A travelling beam in a grab carries two sheaves at its middle and is held down by two cylinder rods. Two of these plates, 310 mm apart, form its sides. Heights count from the sheave axle.
- Sheaves: 740 mm diameter, between bearing cheeks 230 mm apart; they stick out past both plates.
- Rods: 480 mm either side of centre, pulling down on a 100 mm thick cross block whose top is at +950 mm. Each puts 206 kN into each plate.
- The cylinders stand between the plates. Their foot flanges, 340 mm across, reach up to -380 mm with their screws.
- The beam rests on round bars at -440 mm.
- With the grab shut, the head's underside is at +1,050 mm. The beam may rise 50 mm more and must then stop against it.
- The head's own two sheaves hang lower, between the rods: with the grab shut they reach down to +515 mm.
- 80 a year.

The sheaves are low and the rods are held high, so the plate becomes a wide U: a deep middle with a tower at each side. Each tower is 290 mm wide and centred 475 mm out, almost on the rod's line, so it is mainly compressed: 206 kN / (290 x 30 mm) = 24 MPa. The gap between the towers must stay open for the head's sheaves. The plate's middle ends at +435 mm, so with the beam up against its stop they still clear it by at least 515 - 50 - 435 = 30 mm.

A 230 x 750 mm window lets the sheaves out. At the plate's inner face a sheave is 672 mm high, which leaves 39 mm above and below. The sole is flat for 280 mm either side of centre to sit on the bars, then slopes up to clear the foot flanges. The towers' outer corners rise to +1,000 mm as stops, so the end of travel needs no added blocks.

The plate is S355, 30 mm thick, cut in one piece about 1.3 x 1.44 m, and flat, so it needs no machining.

The model, in FreeCAD:

```python
"""Block side."""

import FreeCAD as App
import Part
from FreeCAD import Vector

CHEEK_T = 30
HEAD_Z = 4120
ROPE_Y = 55
SHEAVE_ROOM = 60
BLOCK_Z = 2630
BLOCK_AXLE_Z = 3070
BLOCK_TIE_Z = 3505
TOWER_Z = 4020
BLOCK_SOLE, TOWER_IN, TOWER_OUT, TOWER_KNEE_Z, WINDOW_H, CROSSHEAD_T = 280, 330, 620, 3000, 750, 100
TOP_STOP_Y, TOP_STOP_W, TOP_STOP_GAP = 650, 70, 50  # the oil yields 25 mm under full load; the rest is closing reserve, which sets the drop on release


def mirrored(half):
    return half + [(-x, y) for x, y in reversed(half)]


BLOCK_CHEEK_Y = ROPE_Y + SHEAVE_ROOM

face = HEAD_Z - TOP_STOP_GAP
stop = [(TOWER_OUT, TOWER_Z - 2 * CROSSHEAD_T), (TOP_STOP_Y, TOWER_Z - CROSSHEAD_T), (TOP_STOP_Y, face), (TOP_STOP_Y - TOP_STOP_W, face),
        (TOP_STOP_Y - 2 * TOP_STOP_W, TOWER_Z)]
half = [(BLOCK_SOLE, BLOCK_Z), (TOWER_OUT, TOWER_KNEE_Z), *stop, (TOWER_IN, TOWER_Z), (TOWER_IN, BLOCK_TIE_Z + 145), (TOWER_IN - 80, BLOCK_TIE_Z)]
points = [Vector(x, y, 0) for x, y in mirrored([(y, z - BLOCK_AXLE_Z) for y, z in half])]
side = Part.Face(Part.makePolygon(points + points[:1])).extrude(Vector(0, 0, CHEEK_T))

window = Part.makeBox(2 * BLOCK_CHEEK_Y, WINDOW_H, CHEEK_T, Vector(-BLOCK_CHEEK_Y, -WINDOW_H / 2, 0))
window = window.makeFillet(12, [e for e in window.Edges if e.BoundBox.ZLength > CHEEK_T / 2])

result = side.cut(window)
Part.show(result)
```
